In a keyless drill chuck, this part ties the hand-turned front sleeve to the body and lets it spin freely while 26 kN pulls it forward. Counted from its own rear face, the sleeve has a 45.5 mm pilot bore for 4.3 mm ahead, then an M45 x 1 female thread from 4.8 to 14.8 mm; jaw heels begin at 15.3. The body inside has ground lands of 35.95 mm, starting 3.8 mm ahead, and 29.45 mm, from 18.7 to 28.9 mm behind. Between body and shell run 18 balls of 6 mm on a 36 mm circle, 3.2 mm behind, against a body race of 3.15 mm radius centred on 36.2 mm at 3.3. A fixed ring with a 46.4 mm skirt bore begins 26.9 mm behind and closes at 28.9. The part also centres a guide's 35.9 mm land, 3.9 to 12.9 mm ahead, in grease with stray chips; 10,000 a year.

Balls need an unbroken hard track, so the groove is turned complete in the bore and the balls are laid in before the shell goes over the body. I use 16MnCr5 from bar, case hardened except on the thread. Pilot, shoulder, bores and race are ground in one holding.

The groove has radius 3.15 mm and is centred 0.1 mm inside the ball circle and 0.1 mm towards the sleeve. With the body's race this makes the balls bear at 48 degrees. Bores of 36 and 29.5 mm run on the body's lands with 0.05 mm of play, far enough apart to resist tilting.

A thread does not centre, so a pilot of 45.48 mm and a flat shoulder do that. The thread ends in a relief of 43.4 mm. Over the 36 mm bore that leaves 461 mm², which sees 56 MPa at 26 kN. The neck is 46 mm, to turn inside the ring's skirt, and stops 0.8 mm short of its floor.

CAD program (CadQuery, mm):

```python
"""Shell.

z runs rearward from the shell's front end, which lies 14.3 mm ahead of the sleeve's rear face.
Sizes ending in _Z count from the chuck's nose face, 51.3 mm ahead of that rear face.
"""

import cadquery as cq

EDGE = 0.5
ROOT_R = 0.8
SLEEVE_D = 49.8
SEAM_D = 49.2
SLEEVE_L = 51.3
NECK_D, SHOULDER_Z, NECK_Z = 46, 57, 59
SHELL_Z, SHELL_END_Z, BORE_D, BORE_END_Z, JOURNAL_D = 37, 79.4, 36, 60, 29.5
JOINT_D = 45
JOINT_RELIEF_D = 43.4
JOINT_RELIEF_L = 2
PILOT_D, PILOT_Z, PILOT_PLAY = 45.5, 47.5, 0.02
RACE_R = 3.15
RACE_Z = 54.5
RACE_SHIFT = 0.1  # each race is centred so far past the balls, across and along, so they bear at 48 degrees


def half_section(*corners, origin=0):
    """Corners given as (diameter, z), as points of the half section."""
    return [cq.Vector(d / 2, z - origin) for d, z in corners]


def corners_of(section, *corners, origin=0):
    """The vertices of a half section at the given (diameter, z)."""
    return [
        min(section.Vertices(), key=lambda v: (v.Center() - point).Length)
        for point in half_section(*corners, origin=origin)
    ]


pilot_d, relief_z, lead = PILOT_D - PILOT_PLAY, PILOT_Z - JOINT_RELIEF_L, (JOINT_D - JOINT_RELIEF_D) / 2
section = cq.Face.makeFromWires(cq.Wire.makePolygon(half_section(
    (BORE_D, SHELL_Z), (JOINT_RELIEF_D, SHELL_Z), (JOINT_D, SHELL_Z + lead), (JOINT_D, relief_z - lead),
    (JOINT_RELIEF_D, relief_z), (JOINT_RELIEF_D, PILOT_Z - lead), (pilot_d, PILOT_Z), (pilot_d, SLEEVE_L),
    (SEAM_D, SLEEVE_L), (SLEEVE_D, SLEEVE_L + EDGE), (SLEEVE_D, SHOULDER_Z), (NECK_D, NECK_Z), (NECK_D, SHELL_END_Z),
    (JOURNAL_D, SHELL_END_Z), (JOURNAL_D, BORE_END_Z), (BORE_D, BORE_END_Z), origin=SHELL_Z), close=True))
section = section.chamfer2D(EDGE, corners_of(
    section, (BORE_D, SHELL_Z), (NECK_D, SHELL_END_Z), (JOURNAL_D, SHELL_END_Z),
    (JOURNAL_D, BORE_END_Z), origin=SHELL_Z))
section = section.fillet2D(EDGE, corners_of(section, (pilot_d, SLEEVE_L), origin=SHELL_Z))
section = section.fillet2D(ROOT_R, corners_of(
    section, (SLEEVE_D, SHOULDER_Z), (NECK_D, NECK_Z), (BORE_D, BORE_END_Z), origin=SHELL_Z))

profile = (
    cq.Sketch()
    .face(section)
    .push([(BORE_D / 2 - RACE_SHIFT, RACE_Z - RACE_SHIFT - SHELL_Z)])
    .circle(RACE_R, mode="s")
    .reset()
)
shell = cq.Workplane("XZ").placeSketch(profile).revolve(360, (0, 0, 0), (0, 1, 0))

result = shell
```
